- Closes the port through which powder is poured into a granulator; taken out and put back by hand for every batch.
- Datum: the top of the lid. The port is a 60 mm bore through 8 mm of polished steel, with a 1 mm chamfer at the top. Guard bars cross it right under the lid.
- Sealed by an O-ring of 56.4 × 2 mm, whose grip also keeps the stopper in place while the lid swings open.
- A bought knob with an M6 stud, 12 mm long, goes on top. No thread may open toward the product.
- Pressure below: 20 mbar at most, or 0.002 MPa × 2,827 mm² = 5.7 N upward.
- Food powder, wet washing.
- 30 a year.

Pressure lifts with only 5.7 N, so an O-ring's grip can hold the stopper and no clamp is needed. The grip is to be tested with the lid open. I turn the body from acetal, which slides in the steel port without scratching it.

- **Spigot:** 59.7 mm in diameter, 0.3 mm under the port. It ends 7.5 mm down, 0.5 mm above the guard bars, so the head always seats first. A chamfer at its end helps it in.
- **Ring groove:** 56.4 mm at the root and 2.8 mm wide. The port leaves 1.8 mm for the 2 mm cord, a squeeze of a tenth.
- **Head:** 78 mm in diameter and 14 mm thick, with a rounded upper edge. It covers the port's chamfer and rests on the lid all round.
- **Thread:** M6, 14 mm deep for the 12 mm stud. Below the core hole 5.5 mm of solid acetal remain, so the product side is closed.

The part in FreeCAD (millimetres):

```python
"""Charge stopper."""

import FreeCAD as App
import Part
from FreeCAD import Vector

G18 = 9.73
G18_PITCH = 0.907
COARSE = {3: 0.5, 4: 0.7, 5: 0.8, 6: 1, 8: 1.25, 10: 1.5, 12: 1.75, G18: G18_PITCH}
TAP_DRILL = {3: 2.5, 4: 3.3, 5: 4.2, 6: 5, 8: 6.8, 10: 8.5, 12: 10.2, G18: 8.8}
LID_T = 8
CHARGE_D = 60
STOPPER_D = 78
STOPPER_H = 14
STOPPER_THREAD = 14
STOPPER_SEAL = (56.4, 2)
DOWN = Vector(0, 0, -1)


def tap(size, depth, place, way):
    """A blind thread, and its core hole two pitches deeper."""
    thread = Part.makeCylinder(size / 2, depth, place, way)
    core = Part.makeCylinder(TAP_DRILL[size] / 2, depth + 2 * COARSE[size], place, way)
    return thread.fuse(core)


def groove(root, outside, z, width):
    ring = Part.makeCylinder(outside / 2, width, Vector(0, 0, z))
    return ring.cut(Part.makeCylinder(root / 2, width, Vector(0, 0, z)))


head = Part.makeCylinder(STOPPER_D / 2, STOPPER_H)
head = head.makeFillet(4, [e for e in head.Edges if e.CenterOfMass.z > STOPPER_H - 0.01])

spigot_r = CHARGE_D / 2 - 0.15
lead_in = Part.makeCone(CHARGE_D / 2 - 1, spigot_r, 1, Vector(0, 0, 0.5 - LID_T))
spigot = Part.makeCylinder(spigot_r, LID_T - 1.5, Vector(0, 0, 1.5 - LID_T))

part = head.multiFuse([spigot, lead_in]).removeSplitter()
part = part.cut(groove(STOPPER_SEAL[0], CHARGE_D, -5.4, 2.8))
part = part.cut(tap(6, STOPPER_THREAD, Vector(0, 0, STOPPER_H), DOWN))

result = part.removeSplitter()
Part.show(result)
```
